An operator's console of 150 kg stands on four levelling feet with M12 studs. Its plinth is a frame of steel tube, 50 wide and 100 high, with a 3 mm wall and outer corners rounded by 4.5. At each foot the tube's lower wall already has a 16 mm hole for the stud to pass into. That wall is too thin to hold a thread. Give me a piece that holds it, fixed for good to the tube's underside and centred on the hole. A locknut bears on it from below. On an uneven floor two feet may carry everything, about 750 N each. 240 a year, coated together with the console.

A 3 mm wall holds fewer than two turns of M12, so the thread goes into a small block welded underneath.

- S235 plate, 15 thick, is cut by laser, then drilled and tapped in a jig. It welds to the plinth and takes the same coating.
- The thickness gives one and a quarter diameters of thread. For 750 N that is ample; it also keeps the stud upright when the console is pushed.
- It is 40 x 40. Between its rounded corners the tube is flat for 50 - 2 x 4.5 = 41, so the pad sits fully on the flat. Only 0.5 of flat remains on each side, before the corner rounds away, so the welds run along the two edges that cross the tube, where the wall stays flat.
- The locknut, 18 across flats, finds a full face to bear on.
- The hole runs right through, so the stud can rise through the tube's 16 mm hole as the foot is screwed in.
- The corners are rounded by 4.

The part in CadQuery (millimetres):

```python
"""Console pad."""

import cadquery as cq

CONSOLE_PAD = (40, 15)

pad = (
    cq.Workplane("XY")
    .rect(CONSOLE_PAD[0], CONSOLE_PAD[0])
    .extrude(CONSOLE_PAD[1])
    .edges("|Z")
    .fillet(4)
    .faces(">Z")
    .workplane(origin=(0, 0, CONSOLE_PAD[1]))
    .hole(12)
)

result = pad
```
